At the motor end of a ball screw stage the carriage needs a soft stop that works on the screw's own axis, so that the blow doesn't tip it.

Distances are from the bearing housing's face, toward the carriage. A steel retainer offers a round seat, 26 mm across, with its floor at 3.1 mm and its rim at 5.6. The carriage's flat steel face must first touch at 15.78 mm. That face has a 16 mm hole for the screw, and screw heads that begin 14.3 mm from the axis.

Inside, a 17 mm collar turns up to 4.5 mm, then the 15 mm screw, at up to 4,800 rpm. Neither may be touched, even under load. The push is 694 N held, 2,082 N for a moment. A grease nipple on the carriage meets the retainer after about 7 mm of squeeze. Oil and grease are present. Yearly need: 400.

A plain ring does all of this, so it is a length sawn from hard urethane tube, 95 Shore A, and needs no mould.

Its length is 15.78 - 3.1 = 12.68 mm. The outside is 26.4 mm, so the 26 mm seat holds it by press alone, and it stays inside the carriage's screw heads by about 1 mm. The bore is 19 mm, which leaves 2 mm round the screw for the ring to swell into. In the seat, the press closes the bore by at least the 0.4 mm that it takes off the outside, so at most (19 - 0.4 - 17) / 2 = 0.8 mm is left round the collar, and there the ring can swell only inward.

The ring's area is π/4 × (26.4² - 19²) = 264 mm². That gives 2.6 MPa at 694 N and 7.9 MPa at the peak. About 10 mm of it stands free of the seat, so I expect the squeeze to stay well below the 7 mm at which the nipple would touch. That, and the swelling toward the collar and the screw, should be tested at 2,082 N, with the ring pressed into its seat.

The model, in CadQuery:

```python
"""Buffer. A ring round the screw: it meets the carriage on the line of thrust, inside the screw heads and the nipple.

z runs toward the carriage from the ring's seated end, which lies 3.1 mm from the bearing housing's face.
"""

import cadquery as cq

STROKE = 416
CARRIAGE_Y = 122  # where the carriage's middle stands
RAIL_L = 540
RETAINER_T = 5
RETAINER_GAP = 0.6
BUMPER_L = 4
BUFFER_D = 26.4
BUFFER_BORE = 19
BUFFER_SEAT = 2.5
BLOCK_L = 75
CAP_T, WIPER_T, BACKING_T = 13, 1, 0.76
WIPER_SQUEEZE = 0.15
BOSS_H = WIPER_T - WIPER_SQUEEZE
CAP_SCREW_SEAT = CAP_T + BOSS_H + BACKING_T
CARRIAGE_HALF = BLOCK_L / 2 + CAP_SCREW_SEAT
TRAVEL_OUT = RAIL_L - BUMPER_L - CARRIAGE_HALF - CARRIAGE_Y
TRAVEL_HOME = TRAVEL_OUT - STROKE
BUFFER_Y = RETAINER_GAP + RETAINER_T - BUFFER_SEAT
BUFFER_L = CARRIAGE_Y + TRAVEL_HOME - CARRIAGE_HALF - BUFFER_Y

result = (
    cq.Workplane("XY")
    .circle(BUFFER_D / 2)
    .circle(BUFFER_BORE / 2)
    .extrude(BUFFER_L)
)
```
